A therapy glove has an air-driven tube along the back of each finger. The tube pushes itself longer, and what lies under it holds back, so the finger curls. This part is that holding layer, over one step of the tube.

- Step: 21 mm from mount to mount.
- The tube's axis runs 17 mm above the part's top surface.
- Pull along the finger: 24 N.
- Wanted from that pull: at least 0.45 N m of bending on a straight finger.
- A foot 18 mm wide is sewn on top at each end, with two tacks across the finger, each 4 mm long, one on each side of the foot's 1.8 mm middle rib.
- Finger underneath: up to 19 mm wide.
- It continues into equal steps in front and behind, and bends up to 50° at mid-length.
- Against the skin for an hour a day.
- Needed: 280,000 a year.

A flat cloth 2 mm thick would pull 18 mm under the tube's axis and give only 24 x 0.018 = 0.43 N m. Rolling the sides down lowers the pull.

The section is a channel 24 mm wide: a flat of 10 mm, then 7 mm radii down both sides. In 2 mm cloth its centre lies 2.4 mm under the top, so the lever is 19.4 mm and the bending 24 x 0.0194 = 0.47 N m. The section is 58 mm², so the cloth carries about 0.4 MPa.

The flat gives the tacks a level seat, and 20 mm remain inside for the finger.

The cloth is foam laminate, soft on skin, heated and set over a last so that the sides stay rolled. All steps of a finger are set in one sheet; a seam at each would be a weak line under this pull.

The part in OpenSCAD (millimetres):

```openscad
// Finger strip.

$fn = 96;
eps = 0.01;

MOUNT_LENGTH = 7;
GROUP_LENGTH = 14;
PITCH = MOUNT_LENGTH + GROUP_LENGTH;
CLOTH = 2;
STRIP_WIDTH = 24;
STRIP_R = 7;

EDGE_X = STRIP_WIDTH / 2;

// The strip's outline, set in by inset.
module strip_line(inset = 0) {
    hull()
        for (side = [-1, 1])
            translate([side * (EDGE_X - STRIP_R), -STRIP_R])
                circle(r = STRIP_R - inset);
}

// Section of cloth whose outside follows the strip's outline.
module band(thick = CLOTH) {
    difference() {
        strip_line();
        strip_line(thick);
        // Open below the rounded edges
        translate([-EDGE_X - eps, -2 * STRIP_R - eps])
            square([STRIP_WIDTH + 2 * eps, STRIP_R + eps]);
    }
}

translate([0, PITCH, 0])
    rotate([90, 0, 0])
        linear_extrude(height = PITCH)
            band();
```
